At the front of a small robot car, an M3 screw clamps a brittle 3 mm plastic foot to the deck. A tapped nylon spacer, 6 mm outside and 19 mm long, is screwed down above it. A part is needed between foot and spacer.

- Fill the 2 mm left in the stack, so that the deck above sits level.
- Spread the spacer's clamping force, about 100 N, over the foot.
- The screw passes through the middle.
- An upright plate stands 10 mm ahead of the screw's axis and must not be touched.
- The foot ends 7 mm behind the axis.
- Indoor use; 3,000 a year at almost no cost.

The spacer's end face would bear on only about 19 mm², so 100 N would press with 5 MPa right beside the hole in a brittle plate. A disc 18 mm across moves that load outward. Its 9 mm radius leaves 1 mm to the upright plate and overhangs the back of the foot by 2 mm, which does no harm.

I laser-cut it from 2 mm MDF. The sheet gives the stack its height directly, the disc fits into offcuts, and the board is softer than the foot, so it beds down on it. The hole is 3.4 mm, an easy drop over an M3 screw.

The model, in build123d:

```python
"""Nose washer."""

from build123d import *

DECK_T = 2
M3_CUT = 3.4
NOSE_WASHER_D = 18
UP = (Align.CENTER, Align.CENTER, Align.MIN)

with BuildPart() as washer:
    Cylinder(NOSE_WASHER_D / 2, DECK_T, align=UP)
    Hole(M3_CUT / 2)

result = washer.part
```
